Cover for the open hopper of a food filling machine. The operator lifts it off by hand many times a shift to pour in product.

- Hopper rim: a round hoop of 9 mm rod, 426 mm across its outside. The lid rests on top of it and must not slide off when knocked.
- Knob: bought, with a 45 mm base and an M5 thread, in the centre. It needs a flat seat.
- Splashes on top should run off outward, not into the hopper.
- Light enough for one hand; no load beyond its own weight.
- Washed in warm water with detergent.
- 300 a year.

A dome does two jobs here: it sheds splashes, and it makes thin sheet stiff. I spin it from 0.8 mm 304 over a mandrel, which suits a round, open shape at 300 a year, and polish it.

The edge is a flat ring that lies on the hoop, followed by a lip turned 5 mm down outside it. The lip is 428.4 mm inside, against the hoop's 426 mm. The lid therefore drops on easily, with 1.2 mm of play all round, and cannot slide off. At 430 mm across it hardly stands out past the rim.

From the rim the side rises 34 mm to the top in large, soft curves, which spin without creasing and wipe clean. The middle is a flat crown, 130 mm across and raised 3 mm, where the knob sits over a 5.5 mm hole for its M5 screw.

The model, in OpenSCAD:

```openscad
// Lid.

$fn = 360;

LID_D = 430;
LID_H = 34;
LID_WALL = 0.8;
LID_LIP = 5;
LID_DOME_D = 402;
LID_CROWN_D = 130;
LID_CROWN_H = 3;
LID_SHOULDER = [170, 22];  // radius and height where the side runs into the top

ARC_STEPS = 16;  // segments in each rounded corner

function reversed(points) = [for (i = [len(points) - 1 : -1 : 0]) points[i]];

// The inside line with its corners rounded, moved outward by depth.
// Left turns have a positive radius, right turns a negative one.
function rounded(inside, radii, depth) =
    let (last = inside[len(inside) - 1])
    [
        inside[0] - [0, depth],
        for (i = [0 : len(radii) - 1])
            let (
                u = inside[i + 1] - inside[i],
                v = inside[i + 2] - inside[i + 1],
                a = atan2(u[1], u[0]),
                b = atan2(v[1], v[0]),
                middle = (a + b) / 2,
                radius = sign(b - a) * radii[i],
                reach = radius / cos((b - a) / 2),
                centre = inside[i + 1] + reach * [-sin(middle), cos(middle)]
            )
            for (k = [0 : ARC_STEPS])
                let (t = a + (b - a) * k / ARC_STEPS)
                centre + (radius + depth) * [sin(t), -cos(t)],
        last + [depth, 0]
    ];

// A shell of revolution on the line of its inside face.
module spun(inside, radii, wall) {
    rotate_extrude()
        polygon(concat(
            rounded(inside, radii, 0),
            reversed(rounded(inside, radii, wall))
        ));
}

// From the knob's hole outward; the lid lies upside down, as on its mandrel.
function lid_inside() =
    let (r = LID_D / 2 - LID_WALL, dome = LID_DOME_D / 2, crown = LID_CROWN_D / 2)
    [
        [2.75, 0],
        [crown, 0],
        [crown + 8, LID_CROWN_H],
        [LID_SHOULDER[0], LID_H - LID_SHOULDER[1]],
        [dome, LID_H],
        [r, LID_H],
        [r, LID_H + LID_LIP]
    ];

spun(lid_inside(), [10, 10, 90, 6, 2], LID_WALL);
```
